Soft feet at the ends of a drone's skids take the first shock of landing and grip the ground. Each foot goes over the end of a 16 mm aluminium tube that lies level, and may cover up to 95 mm of it. It must hold without glue or clips, so that a worn foot can be changed in the field, and it must cover the tube's sharp end. Stiff leg joints on the same skid reach 10.3 mm below the tube's axis. They should stay off the floor until a foot carries about 750 N. The ground is rough and the air −20 to 50 °C; 240 feet are needed a year.

The foot must yield, yet keep the joints off the floor in ordinary landings. At 40 mm in diameter it holds the tube's axis 20 mm up, so the joints clear the ground by 9.7 mm. There are 12 mm of foam under the tube. At 750 N, the tube's 16 mm width over 92 mm presses it with about 0.5 MPa, which calls for firm closed-cell EVA of 55 Shore C. Closed cells also keep water out. How far it sinks together with the skid needs a drop test.

The bore is 15.5 mm, half a millimetre under the tube, so the foam stretches on and grips over 92 mm. A closed end 6 mm thick covers the tube's edge.

I mould it as a plain round bar with 6 mm rounded ends, which are less likely to catch and tear. Being round, it can be turned on the tube as it wears.

The model, in CadQuery:

```python
"""Skid foot, stood on its open end at z = 0: the tube's axis, level in use, runs up Z."""

import cadquery as cq

SKID_D = 16
FOOT_D = 40
FOOT_L = 98
FOOT_END = 6
FOOT_BLEND = 6

foot = (
    cq.Workplane("XY")
    .circle(FOOT_D / 2)
    .extrude(FOOT_L)
    .edges("%CIRCLE")
    .fillet(FOOT_BLEND)
    .faces("<Z")
    .workplane()
    .hole(SKID_D - 0.5, FOOT_L - FOOT_END)
)

result = foot
```
